- Carries three swinging blades under a small motor that trims lawn edges at 3,500 rpm.
- Datum: the disc's underside, z = 0, on the spindle's axis, mm.
- Metal hub above: a spigot 14 across and 3 long enters the disc, and a flange of 20 radius lies on z = 3. It has three M4 threads on a radius of 14.5.
- Blades: 2.5 g each, hung below on M4 shoulder screws whose threads reach up to z 8. Each reaches 27 from its pivot, and the tips must run on a radius of 58.
- Pull of each blade at speed: about 14 N. Stones knock the blades back.
- Fixed ribs hang overhead from z 10.1, outward of radius 22. A cage surrounds it at radius 61.5.
- Wet grass. Yearly: 20,000.

Tips at 58 less a reach of 27 put the three pivots on a radius of 31, and the disc ends at 40.5, just past them. Kept small, it leaves the outer half of each blade free to cut.

At 14 N a blade the disc is lightly loaded, but stones hit it, so it is moulded in PA6-GF30. The plate is 3 mm thick, to match the hub's spigot. A rim 7 mm high and three radial ribs stiffen it.

Plastic threads wouldn't survive blade changes. Each pivot has a boss 8.5 mm high with a 5 mm hole for an M4 x 8 insert. The blade's pull presses on it with 14 / (5 x 8) = 0.35 MPa on average. The blade hangs about 1 mm under the disc, 5 mm from the insert's middle, so the pressure peaks at the hole's mouth with 0.35 x (1 + 6 x 5 / 8) = 1.7 MPa, which PA6-GF30 bears easily. The bosses are the highest point and pass 1.6 mm under the fixed ribs.

A 14.1 mm bore centres the disc on the hub's spigot, which matters more for balance than the 4.5 mm screw holes.

The model, in CadQuery:

```python
"""Edge disc."""

import math
import cadquery as cq

WALL = 3
RIB_DRAFT = 0.7  # ribs and bosses; bores are straight
BLADE_SIZE = (35, 18, 0.6)
BLADE_TAIL = 8
BLADE_REACH = BLADE_SIZE[0] - BLADE_TAIL
BLADE_INSERT = 8
HUB_R = 20
HUB_SCREW_R = 14.5
HUB_SPIGOT = 14
EDGE_R = 58


def tan(degrees):
    return math.tan(math.radians(degrees))


cut_r = EDGE_R
ribs = 3

pivot = cut_r - BLADE_REACH

part = (
    cq.Workplane("XZ")
    .polyline([
        (HUB_SPIGOT / 2 + 0.05, 0), (pivot + 9.5, 0), (pivot + 9.3, 7),
        (pivot + 7.1, 7), (pivot + 6.9, WALL), (HUB_SPIGOT / 2 + 0.05, WALL),
    ])
    .close()
    .revolve(360, (0, 0, 0), (0, 1, 0))
)

# ribs, 2 wide at most, which thicken toward their root
rib_start, rib_end = HUB_R + 2, pivot + 8
rib_height = 6.5 - 2
spread = 2 * rib_height * tan(RIB_DRAFT)
rib_bars = (
    cq.Workplane("XY", origin=(0, 0, 2))
    .polarArray((rib_start + rib_end) / 2, 180 / ribs, 360, ribs)
    .rect(rib_end - rib_start + spread, 2 + spread)
    .extrude(rib_height, taper=RIB_DRAFT)
)

# blade bosses
bosses = (
    cq.Workplane("XY", origin=(0, 0, 2))
    .polarArray(pivot, 0, 360, 3)
    .circle(10.4 / 2)
    .extrude(BLADE_INSERT + 0.5 - 2, taper=RIB_DRAFT)
)

# blade bores and hub screw holes
bores = (
    cq.Workplane("XY", origin=(0, 0, -1))
    .polarArray(pivot, 0, 360, 3)
    .circle(5 / 2)
    .extrude(BLADE_INSERT + 2)
)
screws = (
    cq.Workplane("XY", origin=(0, 0, -1))
    .polarArray(HUB_SCREW_R, 60, 360, 3)
    .circle(4.5 / 2)
    .extrude(5)
)

result = part.union(rib_bars).union(bosses).cut(bores).cut(screws)
```
